A pipe crawler has a row of spur gears in each side wall of its hull. This part closes the row and steadies the outer ends of the idler pins. 240 a year.

Datum: middle axle, on the floor of the recess that takes the part; y along the hull, z up.
- Recess: 358.4 × 66.4 mm, corners R22.2, 6 mm deep. Axle flanges bear across part and hull, so the outside must be flush.
- Axles at y = 0 and ±150; each needs a 44 mm bore that an O-ring on a spigot seals against.
- Six 8 mm idler pins at y = ±37.5, ±75, ±112.5, ending 4.5 mm above the floor; up to 1.3 kN each.
- Idler hubs stand 1.35 mm above the floor, gear teeth 1 mm.
- 4 mm dowels at y = ±112, z = −28.2.
- M4 threads at z = ±28.2, y = ±10, ±58, ±92, ±140, ±160.
- An O-ring in the floor follows a 348 × 48 mm line.
- Gas at 0.7 bar inside, 10 m of water outside.

The recess sets a 6 mm plate, and the pins decide what happens inside it. I mill it from 6061-T6 and anodise it. Carrier bores, pin eyes and dowel features come from one set-up, because the eyes must line up with the pin seats in the hull.

A 1.5 mm pocket clears the idler hubs by 0.15 mm and stops inside the O-ring line, so a flat rim remains for the seal. Six blind eyes of 8.08 mm go 3.2 mm deeper and leave a 1.3 mm skin, so no pin needs a seal of its own. After the lead-in about 2.7 mm of pin bears: 1300 / (8 × 2.7) = 60 MPa, which aluminium takes.

One dowel has a round hole. The other has a slot 1 mm longer than its width, so it only stops rotation and doesn't fight the pitch error between the two. Twenty clearance holes take the M4 screws.

CAD program (build123d, mm):

```python
"""Gear cover. x points out of the hull and counts from its middle plane: the recess floor is at x = 55, the outside at x = 61."""

import math
from build123d import *

def grid(us, vs):
    return [(u, v) for u in us for v in vs]


def oblong(u0, u1, v0, v1, r=0):
    return [(u0, v0, r), (u1, v0, r), (u1, v1, r), (u0, v1, r)]


CLEARANCE = {2: 2.4, 2.5: 2.9, 3: 3.4, 4: 4.5, 5: 5.5, 6: 6.6}  # ISO 273, medium
CAP_HEAD = {2: 3.8, 2.5: 4.5, 3: 5.5, 4: 7, 5: 8.5, 6: 10}  # ISO 4762
LEAD_IN = 0.5
CENTRE = [(0, 0)]
AXLE_PITCH = 150
AXLES = [-AXLE_PITCH, 0, AXLE_PITCH]
HULL_X = 61
COVER_X = 55
GEAR_ROOF_X = 56.5
GEAR_COVER = oblong(-179, 179, -33, 33, 22)
GEAR_POCKET = oblong(-171.5, 171.5, -21.5, 21.5, 21)
SCREW_ROWS = (-28.2, 28.2)
CARRIER_SCREWS = grid((-10, 10), SCREW_ROWS)
AXLE_SCREWS = [(y + u, v) for y in AXLES for u, v in CARRIER_SCREWS]
HOOK_SCREWS = grid((58, 92), SCREW_ROWS[1:])
COVER_SCREWS = [p for p in grid((-92, -58, 58, 92), SCREW_ROWS) if p not in HOOK_SCREWS]
COVER_DOWELS, COVER_DOWEL_D = grid((-112, 112), SCREW_ROWS[:1]), 4
DOWEL_SLOT = grid((-0.5, 0.5), (0,))  # the second dowel only keeps the cover from turning
DRIVE_MODULE, DRIVE_TEETH = 1.5, 25
IDLERS = [k * DRIVE_MODULE * DRIVE_TEETH for k in (-3, -2, -1, 1, 2, 3)]
IDLER_PIN_D = 8
IDLER_EYE_D = IDLER_PIN_D + 0.08
IDLER_EYE_L = 3.2
CARRIER_SPIGOT_D = 44
WAYS = {"x": Vector(1, 0, 0), "y": Vector(0, 1, 0), "z": Vector(0, 0, 1)}


def plane(axis, at):
    """The sketch plane across an axis: (u, v) are (y, z), (x, z) or (x, y)."""
    return {"x": Plane.YZ.offset(at), "y": Plane.XZ.offset(-at), "z": Plane.XY.offset(at)}[axis]


def way(face):
    return WAYS[face[1]] * (1 if face[0] == "+" else -1)


def seats(face, at, points=CENTRE):
    """Places on a face such as "+x", each with its z pointing out of that face."""
    across = plane(face[1], at)
    return [Plane(across.from_local_coords(p), x_dir=across.x_dir, z_dir=way(face)).location for p in points]


def outline(corners):
    with BuildSketch() as sketch:
        Polygon(*[c[:2] for c in corners], align=None)
        for u, v, size in (c for c in corners if len(c) > 2 and c[2]):
            corner = sketch.vertices().sort_by_distance((u, v, 0))[0]
            if size > 0:
                fillet(corner, size)
            else:
                chamfer(corner, -size)
    return sketch.sketch


def strip(points, width):
    """A round-ended band along a line of points."""
    with BuildSketch() as sketch:
        for a, b in zip(points, points[1:]):
            with Locations(((a[0] + b[0]) / 2, (a[1] + b[1]) / 2)):
                SlotCenterToCenter(math.dist(a, b), width, rotation=math.degrees(math.atan2(b[1] - a[1], b[0] - a[0])))
    return sketch.sketch


def pad(axis, start, end, sketch, mode=Mode.ADD):
    """Extrudes a sketch or an outline between two stations on an axis."""
    sketch = outline(sketch) if isinstance(sketch, list) else sketch
    extrude(plane(axis, min(start, end)) * sketch, abs(end - start), dir=WAYS[axis], mode=mode)


def pocket(axis, start, end, sketch):
    pad(axis, start, end, sketch, Mode.SUBTRACT)


def hole(places, *steps):
    """A stepped hole at each place, from its (diameter, depth) corners."""
    corners = [(0, steps[0][1]), *steps, (0, steps[-1][1])]
    tool = Solid.revolve(Face(Wire.make_polygon([(d / 2, 0, -depth) for d, depth in corners])), 360, Axis.Z)
    with Locations(*places):
        add(tool, mode=Mode.SUBTRACT)


def bore(places, d, depth):
    """A seat with its lead-in."""
    hole(places, (d + 2 * LEAD_IN, 0), (d, LEAD_IN), (d, depth))


def screw_holes(places, d, depth, head_room=0, sunk=False):
    """Clearance holes under the seats of screws, with a counterbore above them or a countersink."""
    clear, head = CLEARANCE[d], CAP_HEAD[d] + 0.6
    if sunk:
        mouth = [(2.24 * d, 0), (clear, (2.24 * d - clear) / 2)]  # ISO 10642
    else:
        mouth = ([(head, -head_room), (head, 0)] if head_room else []) + [(clear, 0)]
    hole(places, *mouth, (clear, depth))


with BuildPart() as cover:
    pad("x", COVER_X, HULL_X, GEAR_COVER)
    bore(seats("+x", HULL_X, grid(AXLES, (0,))), CARRIER_SPIGOT_D, HULL_X - COVER_X)
    pocket("x", COVER_X, GEAR_ROOF_X, GEAR_POCKET)
    hole(seats("-x", GEAR_ROOF_X, grid(IDLERS, (0,))), (IDLER_EYE_D + 0.6, 0), (IDLER_EYE_D, 0.3), (IDLER_EYE_D, IDLER_EYE_L))
    bore(seats("-x", COVER_X, COVER_DOWELS[:1]), COVER_DOWEL_D + 0.02, HULL_X - COVER_X)
    pocket("x", COVER_X, HULL_X, Pos(*COVER_DOWELS[1]) * strip(DOWEL_SLOT, COVER_DOWEL_D + 0.02))
    screw_holes(seats("+x", HULL_X, COVER_SCREWS + HOOK_SCREWS + AXLE_SCREWS), 4, HULL_X - COVER_X)

result = cover.part
```
